A shelf is needed in a robot's mist head, round the liquid tank, for a circuit board and a small blower. Datum: head axis; y forward, azimuths clockwise from above.
- Clamped between M5 standoffs, 8 mm hexagon, at radius 90, azimuths 0°, 120° and 240°.
- Tank: passes through from above; radius 74 at this level, 77 higher up.
- Head shell: inside radius 180 here.
- Board: four M3 standoffs, 136 x 54 apart, centred at (0, -132).
- Blower, 35 g: two 3.5 mm tapping screws, ±17 across, at radius 141, azimuth 80°.
- Leads from the tank's floor come up at the back, between tank and board, already attached when the tank is lowered.
- Two hoses at azimuths 280° and 312° are pushed on by hand afterwards, from above.
- Two more leads come up to the board from below the shelf: a probe's at radius 133, azimuth 125°, and the board's supply, 6 mm thick, at radius 112, azimuth 265°.
- Light load; damp air possible. 400 a year.

The load is a board and a 35 g blower, so a flat 2 mm aluminium sheet is enough, and it does not rust if the head gets damp. It is laser cut, with no bends.

The rim is at radius 179, 1 mm inside the shell, because the board's outer standoffs already lie at radius 173. The middle hole is 158 mm, nearly 5 mm clear of the tank at this level.

A notch 114 mm wide opens that hole toward the board, back to y = -96. The tank's leads drop into it as the tank goes down, so nothing has to be threaded.

From 256° to 338° the ring is left out altogether, which gives a hand room at both hoses. The board's supply lead comes up there too. Clinch nuts hold the board's standoffs, since the underside is out of reach once fitted. Three further 50 mm holes lie at radius 132, at 0°, 120° and 240°. The probe's lead comes up through the one at 120°; the other two are spare.

CAD program (FreeCAD, mm):

```python
"""Cradle. Open on the left, for a hand at the two hoses; the leads from the tank's floor go down with the tank into its notch."""

import math
import FreeCAD as App
import Part
from FreeCAD import Vector

TANK_R = 77
HEAD_POST_R = 90
CRADLE_R, CRADLE_T, CRADLE_WAY_R, CRADLE_SLOT_Y, CRADLE_GAP, BLOWER_AT, BLOWER_Y = 179, 2, 132, -92, (256, 338), 80, 141
BOARD_EDGE = 5
MIST_AT, MIST_SIZE = (0, -132), (146, 64)
NOSES = (0, 120, 240)
CLEAR = {3: 3.4, 4: 4.5, 5: 5.5, 6: 6.6, 8: 9}  # ISO 273, medium
PILOT = {2.9: 2.3, 3.5: 2.8}  # for tapping screws
CLINCH = {3: (4.2, 6.3, 1.5), 4: (5.4, 7.9, 2), 5: (6.4, 8.7, 2)}  # hole, body and height of self-clinching nuts


def sin(angle):
    return math.sin(math.radians(angle))


def cos(angle):
    return math.cos(math.radians(angle))


def spot(azimuth, radius, across=0):
    return (radius * sin(azimuth) + across * cos(azimuth), radius * cos(azimuth) - across * sin(azimuth))


def grid(width, length, middle=(0, 0)):
    return [(middle[0] + i * width / 2, middle[1] + j * length / 2) for i in (1, -1) for j in (1, -1)]


def pair(x, y):
    return [(x, y), (-x, y)]


def slab(width, length, low, high, middle=(0, 0), radius=0):
    corner = Vector(middle[0] - width / 2, middle[1] - length / 2, low)
    solid = Part.makeBox(width, length, high - low, corner)
    if radius:
        upright = [e for e in solid.Edges if abs(e.CenterOfMass.z - (low + high) / 2) < 1e-6]
        solid = solid.makeFillet(radius, upright)
    return solid


def holes(diameter, places):
    """Cylinders to cut through the cradle along z at spots (x, y)."""
    return [Part.makeCylinder(diameter / 2, CRADLE_T + 2, Vector(x, y, -1)) for x, y in places]


def board_holes(size, middle=(0, 0)):
    return grid(size[0] - 2 * BOARD_EDGE, size[1] - 2 * BOARD_EDGE, middle)


MIST_POSTS = board_holes(MIST_SIZE, MIST_AT)
HEAD_POSTS = [spot(a, HEAD_POST_R) for a in NOSES]
BLOWER_BOLTS = [spot(BLOWER_AT, BLOWER_Y, x) for x, _ in pair(17, 0)]

first, last = CRADLE_GAP
cradle = Part.makeCylinder(CRADLE_R, CRADLE_T)
cradle = cradle.cut(holes(2 * TANK_R + 4, [(0, 0)]))
cradle = cradle.cut(holes(CLEAR[5], HEAD_POSTS))
cradle = cradle.cut(holes(50, [spot(a, CRADLE_WAY_R) for a in NOSES]))
gap = Part.makeCylinder(2 * CRADLE_R, CRADLE_T + 2, Vector(0, 0, -1), Vector(0, 0, 1), last - first)
cradle = cradle.cut(gap.rotated(Vector(0, 0, 0), Vector(0, 0, 1), 90 - last))
cradle = cradle.cut(slab(2 * TANK_R - 40, 50, -1, CRADLE_T + 1, (0, CRADLE_SLOT_Y + 21), 4))
cradle = cradle.cut(holes(CLINCH[3][0], MIST_POSTS))
cradle = cradle.cut(holes(PILOT[3.5], BLOWER_BOLTS))

result = cradle.removeSplitter()
Part.show(result)
```
